- Outer shell of a gas cylinder that helps to lift a robot's arm; it holds nitrogen round an inner liner.
- Pressure: 45 bar in service; a disc bursts at 60.
- A lid closes each end. The faces they bear on stand 685 mm apart.
- Each lid has a spigot 201.8 mm across that enters by 20 mm, with a 4 mm O-ring round it, 10 mm in from the end.
- The gas pushes the lower lid off with 135 kN at 45 bar. The lids can be drilled to suit.
- The robot's arm leaves 127 mm beside the cylinder's axis.
- The lids come off when the seals are changed.
- Outside: dust, washing spray, 5 to 40 °C.
- Yearly need: 150.

Pressure alone would allow a thin shell: at 5 mm, 45 bar gives 91 MPa of hoop stress. The lids decide the wall. They are screwed into the tube's end faces, so nothing stands out beyond the barrel, and the wall must hold the threads. At 15 mm it takes M6, and the hoop stress falls to 30 MPa.

Twenty-four screws hold each lid. On the lower one they share the 135 kN, which makes 5.6 kN each. Their threads are 15 mm deep on a 216 mm circle. The outside of 232 mm leaves the arm 11 mm.

Honed cylinder tube in S355 comes with a bore that an O-ring can seal on, but 202 by 232 mm isn't a stock size. The shop therefore starts from tube of 200 by 240 mm, bores and hones it to 202, turns the outside to 232, faces it to length and taps the ends. A lead-in of 20° over 5 mm lets the O-rings slide in uncut.

The model, in CadQuery:

```python
"""Balancer barrel."""

import math
import cadquery as cq

SEAL_LEAD, SEAL_SLOPE = 5, 20  # the lead-in of a tube that a seal enters: length and degrees

BARREL_D = 232
BARREL_BORE = 202
BARREL_TOP, BARREL_END, LID_T = -90, -815, 20
BARREL_LENGTH = BARREL_TOP - BARREL_END - 2 * LID_T
EDGE = 1.5

# lid screws: M6, tapped at the thread's major diameter to the depth of thread
SCREW_RING, SCREW_COUNT, SCREW_FIRST = 216, 24, 7.5
SCREW_D, SCREW_PITCH, SCREW_THREAD = 6, 1, 15


def tapped(size, pitch, thread):
    """A tapped hole down from the origin, with its drilled core and point."""
    r, core, depth = size / 2, (size - pitch) / 2, thread + 2 * pitch
    return (
        cq.Workplane("XZ")
        .polyline([(0, 1), (0, -depth - 0.6 * core), (core, -depth), (core, -thread), (r, -thread), (r, 1)])
        .close()
        .revolve(360, (0, 0, 0), (0, 1, 0))
        .val()
    )


r, bore = BARREL_D / 2, BARREL_BORE / 2
flare = SEAL_LEAD * math.tan(math.radians(SEAL_SLOPE))

barrel = (
    cq.Workplane("XZ")
    .polyline([
        (r - EDGE, 0),
        (r, EDGE),
        (r, BARREL_LENGTH - EDGE),
        (r - EDGE, BARREL_LENGTH),
        (bore + flare, BARREL_LENGTH),
        (bore, BARREL_LENGTH - SEAL_LEAD),
        (bore, SEAL_LEAD),
        (bore + flare, 0),
    ])
    .close()
    .revolve(360, (0, 0, 0), (0, 1, 0))
)

# lid screws in both ends
screw = tapped(SCREW_D, SCREW_PITCH, SCREW_THREAD)
for z, way in ((0, -1), (BARREL_LENGTH, 1)):
    screws = (
        cq.Workplane(cq.Plane(origin=(0, 0, z), xDir=(1, 0, 0), normal=(0, 0, way)))
        .polarArray(SCREW_RING / 2, SCREW_FIRST, 360, SCREW_COUNT)
        .eachpoint(lambda loc: screw.moved(loc), True)
    )
    barrel = barrel.cut(screws)

result = barrel
```
